- Tail of a toy dinosaur on two wheels. It is also the robot's rear foot, and it latches the removable dinosaur body to the drive unit.
- Datum: x from the middle plane, y back from the axle, z up from the floor.
- Back cover, in two halves: a 4.8 mm boss crosses the middle plane at (y 59.8, z 59), between tube ends at x ±1.5. The cover's wall is 1.5 mm thick, outer radius 53 about (13, 50), and starts at z 53.5 at the middle plane.
- Drive unit: a slot x ±1.7, y 46.5 to 49.3, through a 2 mm wall whose inner face is at z 57 at the slot's front edge.
- A push button faces back at y 59, z 34.7; a child's finger must reach it.
- Load: at most the robot's weight, 3.4 N, sliding.
- Length: not past y 110. 50,000 a year.

Three jobs fall on one piece, so it has a thick outer tail and a thin inner root. Yellow ABS, injection moulded and parted down the middle, is springy enough for the latch and strong enough for 3.4 N.

The tail is 13 mm wide. Pockets from both sides leave a 1.5 mm web and a 1.2 mm rim. Its heel, rounded to 3 mm, touches the floor at y 53.5. Above it the tail arches back to y 68, which leaves 9 mm behind the button; finger access is to be tried with children. The tip ends at y 98.

The root is 3 mm thick, to fill the space between the tubes, and is pressed on the boss with 0.08 mm of interference. The cover's wall stands in a 1.7 mm slot between root and tail.

A 1.4 mm hook hangs from the root. Its barb catches 0.5 mm under the wall of the drive unit.

The part in CadQuery (millimetres):

```python
"""Tail. A rim round a middle web. The back cover's wall stands in a slot between the tail and its root."""

import math
import cadquery as cq

LOW_DRAFT = 0.6
SHUT_DRAFT = 3  # the back cover's lower edge leans by this angle, and rises outward
WALL = 2.0


def polar(r, angle, centre=(0, 0)):
    return centre[0] + r * math.cos(math.radians(angle)), centre[1] + r * math.sin(math.radians(angle))


def slope(angle):
    return math.tan(math.radians(angle))


def bearing(a, b):
    return math.degrees(math.atan2(b[1] - a[1], b[0] - a[0]))


def stood(at):
    """BROW and NAPE, centres of the drive unit's outline, are given as it stands in its other build.
    This takes such a place (y, z) to where it lies in the dinosaur; and the other way round."""
    return at[1] - AXLE_Z, at[0] + AXLE_Z


BROW, BROW_R = (22, 41), 41.5
NAPE_R, NAPE_ANGLE = 21, 106
NAPE = polar(BROW_R - NAPE_R, NAPE_ANGLE, BROW)
AXLE_Z = 25
TRIM_WALL, TRIM_GAP, RIM_T, POCKET_BLEND = 1.5, 0.2, 1.2, 0.5  # covers; their play on the drive unit; ribs, tubes and the rims round pockets
BOSS_D, BOSS_PRESS, LUG_X = 4.8, 0.08, 1.5  # each screw's boss is pressed through a lug or root, which lies between the two halves' tubes
HUMP_X = 35
HUMP_Z = 55.3  # height of the back cover's lower edge at x = HUMP_X
BAND_AT = (13, 50)
BAND_R = 53
TAIL_SCREW = (59.8, 59)
TAIL_X, TAIL_TIP, TAIL_TIP_R, TAIL_RISE = 6.5, (90.9, 36.5), 7.3, 10
HEEL_R, SHIN_RISE, TAIL_Y, TAIL_ARCH_Y, TAIL_TOP_Z = 3, 54, 60.5, 68, 62  # its heel is the third point of support, and its arch frees the mode button
HEEL = (53.5, HEEL_R)
HOOK_Y, HOOK_T, HOOK_BARB, HOOK_Z = 46.7, 1.4, 0.7, 68  # a hook on the tail's root clicks into a slot in the drive unit's seam


def side(x):
    """The place of a flat shape, drawn in (y, z), at this x."""
    return cq.Location(cq.Plane.named("YZ", (x, 0, 0)))


def drawn(face, start, end, draft):
    """Extrudes a flat shape from start to end along x, narrowing by the draft."""
    wire = face.outerWire()
    narrowed = wire.offset2D(-abs(end - start) * slope(draft), "intersection")[0]
    return cq.Workplane(obj=cq.Solid.makeLoft([wire.moved(side(start)), narrowed.moved(side(end))]))


def polygon(*corners):
    return cq.Face.makeFromWires(cq.Wire.makePolygon([cq.Vector(*at) for at in corners], close=True))


def rect(u0, u1, v0, v1):
    return polygon((u0, v0), (u1, v0), (u1, v1), (u0, v1))


def rounded(*corners, inset=0.0):
    """The outline through (u, v, radius) corners, listed counter-clockwise, moved in by inset."""
    moved = []
    for a, b, c in zip(corners[-1:] + corners[:-1], corners, corners[1:] + corners[:1]):
        turn = (bearing(b, c) - bearing(a, b) + 180) % 360 - 180
        moved.append((polar(inset / math.cos(math.radians(turn / 2)), bearing(a, b) + 90 + turn / 2, b), b[2] and b[2] - math.copysign(inset, turn)))
    face = polygon(*(at for at, _ in moved))
    for at, r in moved:
        if r > 0:
            corner = min(face.Vertices(), key=lambda v: math.dist(v.toTuple()[:2], at))
            face = face.fillet2D(r, [corner])
    return face


def disc(at, d):
    return cq.Face.makeFromWires(cq.Wire.makeCircle(d / 2, cq.Vector(*at), cq.Vector(0, 0, 1)))


def tail_outline(inset=0.0):
    lower = bearing(HEEL, TAIL_TIP) - math.degrees(math.asin((TAIL_TIP_R - HEEL_R) / math.dist(HEEL, TAIL_TIP)))
    point = polar(TAIL_TIP_R / math.sin(math.radians(lower - TAIL_RISE) / 2), (lower + TAIL_RISE) / 2, TAIL_TIP)
    toe = polar(-HEEL_R / math.sin(math.radians(SHIN_RISE - lower) / 2), (lower + SHIN_RISE) / 2, HEEL)
    saddle, knee = ((y, on[1] + (y - on[0]) * slope(rise)) for y, on, rise in ((TAIL_ARCH_Y + 7.5, point, TAIL_RISE), (TAIL_ARCH_Y, toe, SHIN_RISE)))
    return rounded((*toe, HEEL_R), (*point, TAIL_TIP_R), (*saddle, 5), (TAIL_ARCH_Y - 1, TAIL_TOP_Z, 1.5),
                   (TAIL_Y, TAIL_TOP_Z, 0), (TAIL_Y, 48, 3), (TAIL_ARCH_Y, 41, 5), (*knee, 8), inset=inset)


seat_z = HUMP_Z - (HUMP_X - TAIL_X) * slope(SHUT_DRAFT) - 0.5
outline = tail_outline().cut(disc(BAND_AT, 2 * BAND_R + TRIM_GAP).intersect(rect(0, 80, seat_z, 80))).Faces()[0]
hollow = tail_outline(RIM_T).intersect(rect(0, 120, 0, seat_z - RIM_T)).Faces()[0]
hollow = hollow.fillet2D(1, cq.Workplane(obj=hollow).vertices(">Y").vals())
nape_y, nape_z = stood(NAPE)
catch = nape_z + math.sqrt((NAPE_R - WALL) ** 2 - (HOOK_Y - TRIM_GAP - nape_y) ** 2) - TRIM_GAP
root = rounded((TAIL_Y, seat_z - 3, 0), (TAIL_Y + 5, seat_z - 3, 0), (TAIL_Y + 5, HOOK_Z + 4, 0), (HOOK_Y, HOOK_Z + 4, 2), (HOOK_Y, catch, 0),
               (HOOK_Y - HOOK_BARB, catch - 0.4, 0), (HOOK_Y - HOOK_BARB, catch - 0.8, 0), (HOOK_Y + 0.4, catch - 2.6, 0), (HOOK_Y + HOOK_T, catch - 2.6, 0),
               (HOOK_Y + HOOK_T, HOOK_Z, 1), (TAIL_SCREW[0] - 7, HOOK_Z, 2), (TAIL_SCREW[0] - 4, seat_z + 3, 3))
root = root.intersect(disc(BAND_AT, 2 * (BAND_R - TRIM_WALL) - TRIM_GAP)).cut(disc(TAIL_SCREW, BOSS_D - BOSS_PRESS)).Faces()[0]

half = drawn(outline, 0, TAIL_X, LOW_DRAFT)
# cored out from the side, with a blend round the pocket's floor
pocket = drawn(hollow, TAIL_X, TRIM_WALL / 2, LOW_DRAFT).faces("<X").edges().fillet(POCKET_BLEND)

tail = (
    cq.Workplane(obj=cq.Solid.extrudeLinear(root.moved(side(-LUG_X)), cq.Vector(2 * LUG_X, 0, 0)))
    .union(half)
    .union(half.mirror("YZ"))
    .cut(pocket)
    .cut(pocket.mirror("YZ"))
)

result = tail
```
